Needed: the small gear on the motor that rolls a robot's forearm, 60 a year.

- Motor shaft: 9 mm, with a 3 x 3 x 12 mm key. From its shoulder it is 21 mm long, and it has an M3 thread in its end for a screw and washer.
- It drives a gear of 102 teeth, module 0.8, at 49.6 mm centres. That gear's teeth lie from 9 to 19 mm beyond the shoulder.
- Motor and pinion go in together through a 26 mm hole.
- Torque at the motor peaks at 2.2 N m, in both directions, at up to 3,400 rpm in oil.
- The pinion must not creep along the shaft.

The centres settle the tooth count: 2 x 49.6 / 0.8 = 124 teeth in all, less 102, leaves 22. That is enough to avoid undercut, so the teeth need no profile shift. The tips measure 19.2 mm and pass the 26 mm hole easily.

The pinion is 21.5 mm long on a 21 mm shaft. It stands 0.5 mm past the end, so the washer clamps it against the shoulder and not against the shaft. The teeth run the full length. That makes a plain cylinder to hob and covers the mating gear with room at both ends.

Peak load at the teeth is 2.2 / 0.0088 = 250 N. The thinnest place is at the keyway's corners, where 1.7 mm remains below the tooth root. I make it from 16MnCr5, case-hardened for wear, and grind the bore afterwards to fit the shaft.

The part in build123d (millimetres):

```python
"""J4 pinion."""

import cmath
import math
from collections import namedtuple
from build123d import *

Facing = namedtuple("Facing", "side box top bottom")
Pocket = namedtuple("Pocket", "side box radius top bottom")
Contour = namedtuple("Contour", "side box radius top bottom")
Groove = namedtuple("Groove", "side at d top")
Holes = namedtuple("Holes", "side points d top bottom kind sink", defaults=("through", 0))  # or blind, jigged (blind, by a twist drill), flat, seat (flat and fine-bored), reamed, tapped, tapped through, threaded (a bore)
Gear = namedtuple("Gear", "module teeth shift thinning", defaults=(0, 0.06))  # shift and thinning in modules
Servo = namedtuple("Servo", "name watts frame length flange pilot pcd screw shaft reach key tap grams")
CENTRE = (0, 0)
LEAD = 0.5  # lead-in chamfer of seats, spigots and shaft ends
PITCH = {3: 0.5, 4: 0.7, 5: 0.8, 6: 1, 8: 1.25, 10: 1.5, 12: 1.75, 16: 2, 20: 1, 22: 1.5, 25: 1.5, 25.4: 25.4 / 32, 36: 1.5}
DRILL_POINT, JIG_POINT = 140, 118
TAP_RUN_OUT = 2.5  # pitches drilled beyond a blind thread
GROOVE_WIDTH = 4
GROOVE_DEPTH = 2.4


def polar(radius, angle, at=CENTRE):
    return (at[0] + radius * math.cos(math.radians(angle)), at[1] + radius * math.sin(math.radians(angle)))


def rectangle(a0, a1, b0, b1):
    return [(a0, b0), (a1, b0), (a1, b1), (a0, b1)]


def sleeve(bore, d, low, high):
    return [(bore, low), (d, low), (d, high), (bore, high)]


def tip(gear):
    return gear.module * (gear.teeth + 2 + 2 * gear.shift)


ROLL_SERVO = Servo("Forearm servo", 400, 60, 130, 7, 50, 70, 5, 9, 27, (3, 12), 3, 1350)
KEY_DEPTH = {3: 1.8, 4: 2.5, 5: 3}  # DIN 6885, in the shaft
J4_PINION = Gear(0.8, 22)
J4_PINION_BLANK = sleeve(ROLL_SERVO.shaft, tip(J4_PINION), 0, 21.5)
CUT = Mode.SUBTRACT


def point(side, level, at=CENTRE):
    a, b = at[:2]
    return Vector({"X": (level, a, b), "Y": (a, level, b), "Z": (a, b, level)}[side[-1]])


def sign(side):
    return -1 if side[0] == "-" else 1


def spot(side, level, at=CENTRE, angle=0):
    """A place on a side: z looks out of it, and x lies at `angle` in the side's own two coordinates."""
    return Plane(point(side, level, at), x_dir=point(side, 0, polar(1, angle)), z_dir=point(side, sign(side))).location


def sketch(axis, level, corners, radius=0):
    """A polygon with rounded corners, across an axis. A radius shrinks where its sides are too short for it."""
    places = [point(axis, level, corner) for corner in corners]
    if not any(corner[2] if len(corner) > 2 else radius for corner in corners):
        return Face(Wire.make_polygon(places))
    ways = [((places[k - 1] - p).normalized(), (places[(k + 1) % len(places)] - p).normalized()) for k, p in enumerate(places)]
    halves = [math.radians(back.get_angle(on)) / 2 for back, on in ways]
    wanted = [(corner[2] if len(corner) > 2 else radius) / math.tan(half) for corner, half in zip(corners, halves)]
    turns = []
    for k, (p, (back, on), half) in enumerate(zip(places, ways, halves)):
        if not wanted[k]:
            turns.append([p])
            continue
        run = wanted[k] * min(1, *(0.98 * (places[j] - p).length / (wanted[j] + wanted[k]) for j in (k - 1, (k + 1) % len(places))))
        turns.append([p + back * run, p + (back + on).normalized() * run * (1 / math.cos(half) - math.tan(half)), p + on * run])
    edges = []
    for turn, following in zip(turns, turns[1:] + turns[:1]):
        edges += [Edge.make_three_point_arc(*turn)] if len(turn) > 1 else []
        edges.append(Edge.make_line(turn[-1], following[0]))
    return Face(Wire(edges))


def inset(corners, by, radius=0):
    """An anticlockwise outline moved inward all round."""
    places, moved = [complex(*corner[:2]) for corner in corners], []
    for k, (p, corner) in enumerate(zip(places, corners)):
        before, after = (1j * side / abs(side) for side in (p - places[k - 1], places[(k + 1) % len(places)] - p))
        q = p + by * (before + after) / (1 + (before * after.conjugate()).real)
        moved.append((q.real, q.imag, max((corner[2] if len(corner) > 2 else radius) - by, 2)))
    return moved


def eased(profile, lead=LEAD, sharp=None):
    """A turned profile with a chamfer on each square outside corner, but for those of the diameter `sharp`."""
    places, result = [complex(d / 2, z) for d, z in profile], []
    for k, p in enumerate(places):
        before, after = p - places[k - 1], places[(k + 1) % len(places)] - p
        size = min(lead, round(0.4 * min(abs(before), abs(after)), 1))
        if p.real and size > 0.3 and 2 * p.real != sharp and abs(cmath.phase(after / before) - math.pi / 2) < 0.01:
            result += [p - size * before / abs(before), p + size * after / abs(after)]
        else:
            result.append(p)
    return [(2 * p.real, p.imag) for p in result]


def pad(axis, low, high, corners, radius=0, mode=Mode.ADD):
    extrude(sketch(axis, low, corners, radius), high - low, dir=point(axis, 1), mode=mode)


def turned(profile, axis="Z", at=CENTRE, radius=0, mode=Mode.ADD):
    section = sketch("Y", 0, [(d / 2, level, radius if d else 0) for d, level in profile])
    revolve(spot(axis, 0, at, 200) * section, Axis(point(axis, 0, at), point(axis, 1)), mode=mode)


def tap_drill(d):
    return round(d - PITCH[d] + 0.01, 1)


def hole_profile(cut):
    """A hole from its mouth down, as a turned profile."""
    depth, cone = abs(cut.top - cut.bottom), 0.5 / math.tan(math.radians((JIG_POINT if cut.kind == "jigged" else DRILL_POINT) / 2))
    mouth = [(0, 0), (cut.sink, 0), (cut.d, (cut.d - cut.sink) / 2)] if cut.sink else [(0, 0), (cut.d, 0)]
    if cut.kind in ("tapped", "reamed"):
        drill, beyond = (tap_drill(cut.d), TAP_RUN_OUT * PITCH[cut.d]) if cut.kind == "tapped" else (cut.d - 0.2, 1)
        return [*mouth, (cut.d, -depth), (drill, -depth), (drill, -depth - beyond), (0, -depth - beyond - cone * drill)]
    return [*mouth, (cut.d, -depth), (0, -depth - (cone * cut.d if cut.kind in ("blind", "jigged") else 0))]


def cutters(cut):
    """What one machined feature takes away."""
    if isinstance(cut, (Facing, Pocket, Contour)):
        outline = sketch(cut.side, cut.top, rectangle(*cut.box), getattr(cut, "radius", 0))
        if isinstance(cut, Contour):
            outline = Face(sketch(cut.side, cut.top, inset(rectangle(*cut.box), -20)).outer_wire(), [outline.outer_wire()])
        return [Solid.extrude(outline, point(cut.side, cut.bottom - cut.top))]
    if isinstance(cut, Holes):
        profile = hole_profile(cut)
    elif isinstance(cut, Groove):
        profile = sleeve(cut.d - GROOVE_WIDTH, cut.d + GROOVE_WIDTH, -GROOVE_DEPTH, 0)
    else:
        depth = abs(cut.top - cut.bottom)
        profile = [(0, 0), *([(cut.d + 2 * cut.lead, 0)] if cut.lead else []), (cut.d, -cut.lead), (cut.d, -depth), (0, -depth)]
    hole = Solid.revolve(Rot(0, 0, 200) * sketch("Y", 0, [(d / 2, level) for d, level in profile]), 360, Axis.Z)
    return [spot(cut.side, cut.top, at) * hole for at in (cut.points if isinstance(cut, Holes) else [cut.at])]


def machine(cuts, tilt=0, swing=0):
    """Takes the machined features off the piece in hand. They may be given on the piece as turned about z by `tilt`, or about y by `swing`."""
    if cuts:
        add([solid for cut in cuts for solid in cutters(cut)], rotation=(0, -swing, -tilt), mode=CUT)


def flank(gear, teeth=None):
    """(radius, half the tooth's angle) from root to tip of a 20 degree involute tooth."""
    z, m, pressure = teeth or gear.teeth, gear.module, math.radians(20)
    pitch = m * z / 2
    base, root, top = pitch * math.cos(pressure), pitch + m * (gear.shift - 1.25), pitch + m * (gear.shift + 1)
    half = (math.pi / 2 + 2 * gear.shift * math.tan(pressure) - gear.thinning) / z + math.tan(pressure) - pressure
    start = max(base, root + 0.25 * m)
    rolls = [(r, math.acos(base / r)) for r in (start, (start + top) / 2, top)]
    curve = [(r, half - math.tan(roll) + roll) for r, roll in rolls]
    return [(root, curve[0][1] + 0.2 * m / root), *curve]


def gear_sketch(gear, level):
    """A spur gear's outline, with a tooth on +x."""
    edges, side, step = [], flank(gear), 2 * math.pi / gear.teeth

    def at(radius, angle):
        return (radius * math.cos(angle), radius * math.sin(angle), level)

    for k in range(gear.teeth):
        up, down = [at(r, k * step - a) for r, a in side], [at(r, k * step + a) for r, a in reversed(side)]
        edges += [Edge.make_line(*up[:2]), Edge.make_three_point_arc(*up[1:]), Edge.make_line(up[3], down[0]), Edge.make_three_point_arc(*down[:3]),
                  Edge.make_line(*down[2:]), Edge.make_line(down[3], at(side[0][0], (k + 1) * step - side[0][1]))]
    return Face(Wire(edges))


def keyway_top(shaft, width):
    return shaft / 2 - KEY_DEPTH[width] + width + 0.2


def keyway(shaft, width, low, high):
    pad("Z", low, high, rectangle(0, keyway_top(shaft, width), -width / 2, width / 2), mode=CUT)


profile = J4_PINION_BLANK
gear = J4_PINION
span = None
cuts = ()
key = ROLL_SERVO.key[0]

low, high = span or (0, profile[2][1])
rim = round(tip(gear) - 4.5 * gear.module - 1, 1)
with BuildPart() as piece:
    turned([(rim if d == tip(gear) else d, level) for d, level in eased(profile, sharp=tip(gear))])
    machine(cuts)
    if key:
        keyway(profile[0][0], key, 0, profile[-1][1])
    extrude(Face(gear_sketch(gear, low).outer_wire(), [Wire.make_circle(rim / 2 - 0.3, Plane.XY.offset(low))]), high - low, dir=(0, 0, 1), clean=False)

result = piece.part
```
